We need the cylinder barrel for a slide in which magnets on the piston drag magnets outside along, through the barrel's wall.

Measured from one end, the shoulders of the two end plugs lie at 0 and 300 mm and squeeze the barrel with 225 N. Their 19.8 mm noses reach inside. Each carries an O-ring, 20.6 mm across when fitted, that starts 3 mm from the shoulder. The last 6 mm at each end also enters a 21.6 mm seat.

The piston has 19.8 mm guide rings, 19 mm steel discs and lip seals for a 20 mm bore. Outside run guide rings of 21.66 mm bore, discs of 22.4 mm bore and scrapers for 21.6 mm. Speed is 500 mm/s, air up to 1.0 MPa, in dust. The shop cannot hone a bore this long. 1,200 a year.

The wall lies in the magnets' gap, so it must be thin and must not carry their flux. Austenitic 304 suits. With a 20 mm bore and 21.56 mm outside, the wall is 0.78 mm, and 1.0 MPa puts 1.0 × 20 / (2 × 0.78) = 13 MPa in it.

The tube is cold-drawn with its bore at size, because it cannot be honed afterwards. The outside is ground for the scrapers and guide rings.

Each O-ring has to slide in without being cut. The bore therefore opens by 0.45 mm on the radius over 1.5 mm, about 17 degrees. Its mouth is 20.9 mm, wider than the fitted ring, and the taper ends before the ring's place. I keep the outside chamfer to 0.1 mm, which leaves an end land 0.23 mm wide. The 225 N presses on it with about 15 MPa.

CAD program (build123d, mm):

```python
"""Tube."""

from build123d import *

BORE = 20
STROKE = 200
OVERRUN = 1  # between carriage and plate at each end of the stroke
LEAD, LEAD_L = 0.45, 1.5  # the 17 degree lead-in that a seal passes; its mouth is 0.3 wider than the fitted O-ring
SLIP = 0.04  # play of a located fit, off the shaft
TUBE_SEAT = 12
CARRIAGE_L = 86
SPAN = STROKE + CARRIAGE_L + 2 * OVERRUN  # between the plates
TUBE_D = 21.6  # its bore stays as drawn, being too long for the grinder to hone
TUBE_EDGE = 0.1  # outside chamfer, which leaves the end a land
SPIGOT_FLANGE = 6
TUBE_L = SPAN + 2 * (TUBE_SEAT - SPIGOT_FLANGE)


def half_section(points):
    """The section (radius, z) of a round piece."""
    with BuildSketch(Plane.XZ) as section:
        Polygon(*points, align=None)
    return section.sketch


with BuildPart() as tube:
    outer, inner = (TUBE_D - SLIP) / 2, BORE / 2
    revolve(half_section([(inner + LEAD, 0), (outer - TUBE_EDGE, 0), (outer, TUBE_EDGE), (outer, TUBE_L - TUBE_EDGE), (outer - TUBE_EDGE, TUBE_L),
                          (inner + LEAD, TUBE_L), (inner, TUBE_L - LEAD_L), (inner, LEAD_L)]), Axis.Z)

result = tube.part
```
